Main pressure shell of a 4-inch ball valve: it holds the ball, one seat and the shaft opening. Sizes are from the ball centre, z along the pipe.

- Pipe end: ASME B16.5 NPS 4 Class 300 flange, face at z = 140; bore 101.6.
- Cap: meets at z = -48; eight M16 studs on a 222 circle; spigot 169.9 diameter, 10 long; gasket 172 × 186 × 3.2, squeezed to 2.5.
- Plates carrying the ball: 75.9 long, centred, rounded to R84.95; they push along the pipe with 54.7 kN.
- Seat ring: 130.8 diameter to z = 64.5, then a 117.9 tail to z = 79; spring 4.5 high behind it.
- Shaft side: collar 39; bonnet spigot 51.95, its gasket seated at 106; four M10 on 66 × 46.
- Bracket: flat face at 142, four M12 on 158 × 40, long side across the pipe.
- 50 bar, 75 bar test; corrosive liquid, outdoors; the shaft lies level, with a drain at the bottom.
- 400 a year.

The shell must resist corrosive liquid and carry machined faces on four sides, so it is a sand casting in 316, machined where parts meet.

The cavity is bored to R85 from the cap side and ends in a ledge at z = 38, which takes the plates' 54.7 kN. Behind it the seat pocket steps from R65.5 to R59. All of these are turned in one chucking with the joint face, so seat and ball share an axis.

The barrel wall is 13 mm, thinning to 10.5 mm at the ledge corner: 7.5 MPa × 85 / 10.5 = 61 MPa of hoop stress in the test. The joint flange is 18 mm thick and the M16 threads run through it.

The bracket pad, 194 × 70 mm and 15 mm thick, stands on a narrower neck with the 52 and 42 mm shaft bores through it. Its sides have 1° of draft. A boss underneath takes an R 1/4 drain plug.

CAD program (CadQuery, mm):

```python
"""Body, modelled upside down: +y points down, and the shaft leaves towards -x."""

import cadquery as cq
from math import radians, tan

DRAFT = 1
PITCH = {5: 0.8, 6: 1, 8: 1.25, 10: 1.5, 12: 1.75, 16: 2}
PORT_D = 13.157
BORE, LENGTH, BODY_END = 101.6, 305, 140  # ASME B16.10 long pattern
FLANGE_D, FLANGE_T, FLANGE_EDGE, HUB_R, HUB_H = 255, 32, 3, 80, 5  # ASME B16.5 NPS 4 Class 300
RAISED_D, RAISED_H, BORE_EDGE = 157.2, 1.6, 1.5
PIPE_BOLT_CIRCLE, PIPE_BOLT_HOLE, BOLTS = 200, 22.25, 8
SERRATION_RADII, SERRATION_DEPTH, SERRATION_FLANK = range(55, 77, 3), 0.15, 5  # rings, coarser than a record finish
SEAM = -48
BODY_JOINT_T = 18
JOINT_EDGE = 1
STUD_CIRCLE = 222
STUD_TAP, PAD_TAP = 24, 24
SHELL_R, SHOULDER_R, NECK_R = 98, 85, 72
CAVITY_R, LEDGE, LEDGE_R = 85, 38, 70  # counterbore and ledges for the trunnion plates
POCKET_R, POCKET_MOUTH, POCKET_FLOOR, TAIL_R, TAIL_END = 65.5, 54, 69, 59, 80  # seat pocket
GASKET_D = 186
GASKET_T = 2.5
GASKET_R = GASKET_D / 2 + 0.6  # its recess leaves it room to spread
PAD_TOP, PAD_L, PAD_W, PAD_T, PAD_NECK = 142, 194, 70, 15, 108
PAD_SCREWS = (158, 40)
BONNET_BORE, BONNET_STEP, COLLAR_BORE = 52, 106, 42
BONNET_STUDS = (66, 46)
BONNET_TAP = 16
BOSS_TOP, BOSS_Z, TAG_SIDE, DRAIN_D = 102, 13, 22, 28  # marking pad on top; drain boss below
BALL_R = 78
BALL_FLAT = 58


def outline(points):
    """A face through corner points; a third number rounds that corner."""
    corners = [p[:2] for p in points]
    face = cq.Sketch().polygon(corners + corners[:1])
    for x, y, radius in (p for p in points if len(p) == 3):
        face = face.vertices(cq.selectors.NearestToPointSelector((x, y, 0))).fillet(radius).reset()
    return face


def turned(profile):
    """A solid about z from (radius, z) points."""
    return cq.Workplane("XZ").placeSketch(outline(profile)).revolve(360, (0, 0, 0), (0, 1, 0))


def tap_drill(d):
    return round((d - PITCH[d]) * 10 - 0.01) / 10


def tapped(d, depth):
    """A tapped hole from z = 0 down, drilled two pitches deeper."""
    core, floor = tap_drill(d) / 2, -depth - 2 * PITCH[d]
    return turned([(0, 0), (d / 2, 0), (d / 2, -depth), (core, -depth), (core, floor), (0, floor - 0.6 * core)]).val()


def flipped(profile):
    return [(r, -z, *rest) for r, z, *rest in profile]


def pipe_flange(end):
    """From the bore over the raised face and the rim to the hub."""
    r, e = FLANGE_D / 2, FLANGE_EDGE
    depths = [(BORE / 2, BORE_EDGE), (BORE / 2 + BORE_EDGE, 0), (RAISED_D / 2, 0), (RAISED_D / 2 + RAISED_H, RAISED_H), (r - e, RAISED_H),
              (r, RAISED_H + e), (r, FLANGE_T - e), (r - e, FLANGE_T), (HUB_R, FLANGE_T, 1.5), (HUB_R, FLANGE_T + HUB_H)]
    return [(radius, end - depth, *rest) for radius, depth, *rest in depths]


def serrations(end):
    root, flank = end - SERRATION_DEPTH, SERRATION_DEPTH / tan(radians(SERRATION_FLANK))
    return [turned([(r - 0.25, end), (r, root), (r + flank, end)]) for r in SERRATION_RADII]


BODY_BACK = SEAM + BODY_JOINT_T
POCKET = [(LEDGE_R, LEDGE), (POCKET_R + 1, POCKET_MOUTH - 3), (POCKET_R, POCKET_MOUTH), (POCKET_R, POCKET_FLOOR), (TAIL_R + 0.8, POCKET_FLOOR),
          (TAIL_R, POCKET_FLOOR + 2), (TAIL_R, TAIL_END), (BORE / 2, TAIL_END)]
BODY_SHELL = [(NECK_R, 91, 8), (SHOULDER_R, 80, 5), (SHOULDER_R, 58, 20), (SHELL_R, 38, 40), (SHELL_R, BODY_BACK + 1, 4), (FLANGE_D / 2, BODY_BACK, 2)]
BODY_JOINT = [(FLANGE_D / 2, SEAM + JOINT_EDGE), (FLANGE_D / 2 - JOINT_EDGE, SEAM), (GASKET_R, SEAM), (GASKET_R, SEAM + GASKET_T),
              (CAVITY_R + 1, SEAM + GASKET_T), (CAVITY_R, SEAM + GASKET_T + 1), (CAVITY_R, LEDGE)]
PAD_FACE = cq.Workplane(cq.Plane(origin=(-PAD_TOP, 0, 0), xDir=(0, -1, 0), normal=(-1, 0, 0)))
DRAIN_FACE = cq.Workplane("ZX", origin=(0, BOSS_TOP, BOSS_Z))


def body_bosses():
    """The mounting pad on its neck, the marking pad and the drain boss."""
    top, under, root = -PAD_TOP, PAD_T - PAD_TOP, -SHELL_R + 22
    half = [(top, PAD_L / 2), (under, PAD_L / 2, 5), (under + 3, PAD_NECK / 2, 5), (root, PAD_NECK / 2)]
    pad = (
        cq.Workplane("XY", origin=(0, 0, -PAD_W))
        .placeSketch(outline(half + flipped(half)[::-1]))
        .extrude(2 * PAD_W)
    )
    # the pad's sides draw in from the middle to both ends
    slope = PAD_L / 2 * tan(radians(DRAFT))
    middle, tip = PAD_W / 2 + slope, PAD_W / 2 - slope
    drafted = (
        cq.Workplane("YZ")
        .polyline([(-PAD_L, -tip), (0, -middle), (PAD_L, -tip), (PAD_L, tip), (0, middle), (-PAD_L, tip)])
        .close()
        .extrude(-2 * PAD_TOP)
    )
    tag = (
        cq.Workplane("ZX", origin=(0, -BOSS_TOP, BOSS_Z))
        .placeSketch(cq.Sketch().rect(TAG_SIDE, TAG_SIDE).vertices().fillet(2).reset())
        .extrude(10, taper=-5)
    )
    drain = cq.Workplane("XZ", origin=(0, BOSS_TOP, BOSS_Z)).circle(DRAIN_D / 2).extrude(10, taper=-5)
    return pad.intersect(drafted).union(tag).union(drain)


body = (
    body_bosses()
    .cut(cq.Workplane("XY").cylinder(LENGTH, CAVITY_R + 2))
    .union(turned(pipe_flange(BODY_END) + BODY_SHELL + BODY_JOINT + POCKET))
)
for ring in serrations(BODY_END):
    body = body.cut(ring)

# bolt holes and studs straddle the centre lines
stud_hole = tapped(16, STUD_TAP)
body = (
    body.copyWorkplane(cq.Workplane("XY", origin=(0, 0, BODY_END)))
    .polarArray(PIPE_BOLT_CIRCLE / 2, 180 / BOLTS, 360, BOLTS)
    .hole(PIPE_BOLT_HOLE, FLANGE_T + 1)
    .copyWorkplane(cq.Workplane("YX", origin=(0, 0, SEAM)))
    .polarArray(STUD_CIRCLE / 2, 180 / BOLTS, 360, BOLTS)
    .cutEach(lambda loc: stud_hole.moved(loc), True)
)

bonnet_hole = tapped(10, BONNET_TAP)
body = (
    body.copyWorkplane(PAD_FACE)
    .hole(BONNET_BORE, PAD_TOP - BONNET_STEP)
    .copyWorkplane(PAD_FACE)
    .hole(COLLAR_BORE, PAD_TOP - BALL_FLAT)
    .copyWorkplane(PAD_FACE)
    .rarray(*BONNET_STUDS, 2, 2)
    .cutEach(lambda loc: bonnet_hole.moved(loc), True)
    .copyWorkplane(PAD_FACE)
    .rarray(*PAD_SCREWS, 2, 2)
    .hole(12, PAD_TAP)
    .copyWorkplane(DRAIN_FACE)
    .hole(PORT_D, BOSS_TOP - BALL_R)
)

result = body
```
